- Spreads the light of an LED strip that shows a charger's status, and keeps water off the strip.
- Sits in an upright groove of a white polycarbonate end cover. Datum: middle of the groove's floor.
- Groove: 26 mm wide at the floor, 6 mm deep, 269.5 mm long, open at both ends. Nothing may stand out of it.
- LED board on the floor: 9 × 262 × 1 mm, centred. Its lead leaves through an 8.4 mm hole in the floor, 19 mm above the middle.
- People see the light from the side.
- Exposure: water jets (IP66), sun, −25 to 55 °C; no load beyond a touch.
- Each module has two, so 8,000 a year.

The groove is open at both ends, so a flat strip would let water in there. The diffuser is instead a long hood with closed ends. Its rim is bonded to the groove's floor all round, outside the board and the lead's hole, which makes a sealed room for the LEDs.

It is injection moulded in translucent polycarbonate, which spreads the light and matches the cover's material, so both expand alike with heat and the bond isn't sheared. Walls are an even 1.2 mm with 1° of draft.

- **Outside:** 12 × 269 mm and 5.5 mm high, 0.5 mm below the groove's mouth, so a flat knock lands on the cover.
- **Inside:** 9.6 mm wide at the rim, 0.3 mm clear of the board on each side, with 3.3 mm above the board for the LEDs.
- **Sides:** 7 mm of groove stays free beside each one, so they glow too. The long top edges are rounded 2.4 mm.

The model, in CadQuery:

```python
"""Light diffuser. Closed at both ends and bonded all round, it seals the light in."""

import math
import cadquery as cq

HEIGHT = 270
DRAFT = 1
LIGHT_DEEP = 6
LIGHT_W = 12


def lean(height, draft=DRAFT):
    return abs(height) * math.tan(math.radians(draft))


def block(width, length, height, draft=0):
    """A block that narrows by its draft from the bottom to the top."""
    less = lean(height, draft)
    return (
        cq.Workplane("XY")
        .rect(width, length)
        .workplane(offset=height)
        .rect(width - 2 * less, length - 2 * less)
        .loft(ruled=True)
    )


def light_hood(inset):
    return (
        block(LIGHT_W - 2 * inset, HEIGHT - 1 - 2 * inset, LIGHT_DEEP - 0.5 - inset, DRAFT)
        .faces(">Z")
        .edges("|Y")
        .fillet(2.4 - inset)
    )


result = light_hood(0).cut(light_hood(1.2))
```
